Two radars ride on the upright front of a moulded drone tank, and this part carries them. The tank has four M4 inserts, ±35 mm from the centreline in two rows 41 mm apart, whose flanges stand 0.8 mm proud and whose spacing can stray by 1%. The forward radar, 62 mm square and 22 mm deep, shares those four screws, and its case reaches 5 mm below the lower row. The second radar weighs 80 g and must look straight down from below the first. It hangs by M3 screws at ±47 mm, 22 and 52 mm in front of the inserts' flanges. Fertiliser and spray reach everything. 500 a year.

One radar needs an upright face and the other a level one, so a single bend does the job. I use 2 mm 5052-H32, which bends without cracking and resists corrosion, laser cut and powder coated.

The upright part is 82 mm wide. The shelf is 110 mm wide to reach the outer screws and 64 mm deep. Its top lies 15 mm under the lower inserts, which leaves 10 mm below the forward radar for screw heads.

A window 58 mm wide runs through the upright face and the bend, so only two strips of 12 mm are bent. They are strong enough: the lower radar and the shelf weigh 80 + 33 g, and even at the lower holes, 1.1 N x 37 mm / 8.7 mm³ is only 4.7 MPa for each g, against a yield strength of at least 160 MPa.

The holes for the tank's screws are 5.5 mm. That gives 0.75 mm all round, against a possible error of 0.7 mm over the 70 mm spacing.

The part in OpenSCAD (millimetres):

```openscad
// Radar bracket.
//
// x = 0 is the tank's centreline, y = 0 its middle, with the front toward -y, and z is the height above the ground.
// The inserts' flanges end at y = -122.8, and the lower inserts lie at z = 211.

$fn = 96;
eps = 0.01;

CLEAR_M3 = 3.4;  // clearance holes
TANK_PAD = [56, 122];
TANK_SLOT = [8.5, 5.5];  // for screws M4 in the moulding, whose inserts stray by 1%: length and width
NUT_FLANGE = 0.8;
PAD_NUTS = [35, [211, 252]];
TRAY_T = 2;
TRAY_BEND = 2;
SHELF = [110, 64];
SHELF_Z = 194;
SHELF_SCREWS = [47, [-22, -52]];

BRACKET_HALF = PAD_NUTS[0] + 6;
BRACKET_TOP = PAD_NUTS[1][1] + 6;
BRACKET_Y = -TANK_PAD[1] - NUT_FLANGE;
SHELF_BACK = 8;
BRACKET_WINDOW = [PAD_NUTS[0] - 6, PAD_NUTS[1][1] - 8];

t = TRAY_T;

function arc(centre, r, from, to, steps = 24) =
    [for (k = [0:steps]) let (a = from + (to - from) * k / steps) centre + r * [cos(a), sin(a)]];

// The section of the bent sheet, with y to the right and z up.
module bent_strip() {
    front = BRACKET_Y - SHELF[1];
    bend = [BRACKET_Y - t - TRAY_BEND, SHELF_Z + t + TRAY_BEND];
    polygon(concat(
        [[front, SHELF_Z]],
        arc(bend, TRAY_BEND + t, -90, 0),
        [[BRACKET_Y, BRACKET_TOP], [BRACKET_Y - t, BRACKET_TOP]],
        arc(bend, TRAY_BEND, 0, -90),
        [[front, SHELF_Z + t]]
    ));
}

module bracket() {
    difference() {
        union() {
            rotate([90, 0, 90])
                linear_extrude(2 * BRACKET_HALF, center = true)
                    bent_strip();
            translate([-SHELF[0] / 2, BRACKET_Y - SHELF[1], SHELF_Z])
                cube([SHELF[0], SHELF[1] - SHELF_BACK, t]);
        }

        // window
        translate([-BRACKET_WINDOW[0], BRACKET_Y - SHELF_BACK, SHELF_Z - 1])
            cube([2 * BRACKET_WINDOW[0], SHELF_BACK + 1, BRACKET_WINDOW[1] - SHELF_Z + 1]);

        // screws into the tank's inserts
        for (z = PAD_NUTS[1], s = [-1, 1])
            translate([s * PAD_NUTS[0], -TANK_PAD[1], z])
                rotate([90, 0, 0])
                    cylinder(d = TANK_SLOT[1], h = 4);

        // screws through the shelf
        for (y = SHELF_SCREWS[1], s = [-1, 1])
            translate([s * SHELF_SCREWS[0], BRACKET_Y + y, SHELF_Z - eps])
                cylinder(d = CLEAR_M3, h = t + 2 * eps);
    }
}

bracket();
```
